- One of a pair of toggle links between a clamp's sliding rod end and its lever; 3,000 a year.
- Two parallel 12 mm pins, 31 mm apart at dead centre, where the link stands square to the rod. This distance sets the lock, so it must be true.
- Wrapped bushes, 12 × 14 × 6 mm, run on the pins. They are bought to a length of 6 mm, 0 / −0.3, because a stock bush may be 0.25 mm too long.
- Along the pins there is 6.2 mm: the lever on one side, a fixed guide plate on the other.
- The link swings through 94° and crosses the edges of a slot in that guide plate.
- Load: 12.1 kN of compression at most. Pull is slight.
- Greased and enclosed.

The link is a flat strut with two accurate holes. It is laser-cut from C45 and ground to 6 mm, which leaves 0.2 mm of the room free and matches the bushes' length, so they can be pressed in flush.

Both eyes are reamed to 14 mm in one holding at 31 mm centres, because any error there moves the locking point.

The outline is a plain slot shape, 20 mm wide. Between the eyes, 12,100 / (20 × 6) gives 101 MPa, so soft steel is enough. Each eye keeps 3 mm of wall round its bush. That is thin, but the large load is compression and goes straight from one bush to the other through the solid middle.

The outer edges have 0.5 mm chamfers on both faces. A sharp edge could catch on the guide plate's slot as the link swings across it. The eyes have a 0.3 mm lead-in at one face, from which the bushes are pressed in.

CAD program (build123d, mm):

```python
"""Link. Its edges are chamfered, so that it rides over those of the guide slot."""

from build123d import *

LEAD_IN, EDGE_BREAK = 0.5, 0.3
SHAFT_X = 31
LINK_CENTRES = SHAFT_X  # the links stand square to the rod when the arm is closed
LINK_W, LINK_T = 20, 6
PIN_BUSH_OD = 14


def link_outline():
    with BuildSketch() as sketch:
        with Locations((LINK_CENTRES / 2, 0)):
            SlotCenterToCenter(LINK_CENTRES, LINK_W)
    return sketch.sketch


with BuildPart() as link:
    extrude(link_outline(), amount=LINK_T)
    chamfer(link.edges().group_by(Axis.Z)[0] + link.edges().group_by(Axis.Z)[-1], LEAD_IN)
    with Locations((0, 0, LINK_T), (LINK_CENTRES, 0, LINK_T)):
        CounterSinkHole(PIN_BUSH_OD / 2, PIN_BUSH_OD / 2 + EDGE_BREAK, counter_sink_angle=90)

result = link.part
```
